Eight of these go into every folding drone, 960 a year. Each is the axle for a latch or a leg that swings between two aluminium cheeks, and it also has to hold the cheeks together. The cheeks are 20 mm across their outer faces and have 5 mm reamed holes. The gap between them is 11.8 mm at the latch and 13.4 mm at the leg. The worst load is 1,600 N across the axle, from the latch, shared by both cheeks. Both its ends can be reached. It works outdoors in rain and must come apart for repair.

An axle that also clamps needs a head at one end and a thread at the other. I turn it from 303 stainless bar, which cuts well and doesn't rust beside wet aluminium.

The shank is 4.96 mm in diameter, for a free fit in the reamed holes. It is 19.8 mm long, 0.2 mm shorter than the cheeks are wide, so an M3 screw and washer at its end press on the cheek and not on the pin. The M3 thread is 7 mm deep and passes one of the shear planes. There the section is a ring of 12.3 mm², and half the load, 800 N, gives 65 MPa.

The head is 7 mm wide and 1.5 mm high, with a bevelled rim. A slot 1 mm wide and 0.7 mm deep lets a screwdriver hold the pin while its screw is tightened.

CAD program (build123d, mm):

```python
"""Pivot pin."""

from build123d import *

LEAD = 0.3  # a bore's lead-in unless told otherwise; this pin's bores have none
CHEEK_T = 10
PIN_D, PIN_FIT, PIN_HEAD, PIN_HEAD_H, PIN_TAP = 5, 0.04, 7, 1.5, 7
PIN_L, PIN_BEVEL, PIN_SLOT = 2 * CHEEK_T - 0.2, 0.7, (1, 0.7)
DOWN = (Align.CENTER, Align.CENTER, Align.MAX)
CUT = Mode.SUBTRACT


def outline(*corners):
    """A polygon; a corner given as (x, y, r) is rounded."""
    with BuildSketch() as sketch:
        Polygon(*[c[:2] for c in corners], align=None)
        for x, y, r in [c for c in corners if len(c) == 3]:
            fillet(sketch.vertices().sort_by_distance((x, y, 0))[0], r)
    return sketch.sketch


def turned(*corners, mode=Mode.ADD):
    """Revolves an (r, z) outline about z."""
    revolve(Plane.XZ * outline(*corners), Axis.Z, mode=mode)


def bore(places, d, depth, lead=LEAD):
    """Holes with a lead-in, down the -z of each place."""
    with Locations(*places):
        Cylinder(d / 2, depth, align=DOWN, mode=CUT)
        if lead:
            Cone(d / 2, d / 2 + lead, lead, align=DOWN, mode=CUT)


def facing(at, normal, x_dir=None):
    return Location(Plane(at, x_dir=x_dir, z_dir=normal))


r, length = (PIN_D - PIN_FIT) / 2, PIN_L
with BuildPart() as pin:
    turned((0, -length), (r - 0.2, -length), (r, 0.2 - length), (r, 0), (PIN_HEAD / 2, 0), (PIN_HEAD / 2, PIN_HEAD_H - PIN_BEVEL), (PIN_HEAD / 2 - PIN_BEVEL, PIN_HEAD_H), (0, PIN_HEAD_H))
    bore([facing((0, 0, -length), (0, 0, -1))], 3, PIN_TAP, 0)
    bore([facing((0, 0, -length), (0, 0, -1))], 2.5, PIN_TAP + 2, 0)
    with Locations((0, 0, PIN_HEAD_H)):
        Box(2 * PIN_HEAD, *PIN_SLOT, align=DOWN, mode=CUT)  # slot that holds it while its screw is tightened

result = pin.part
```
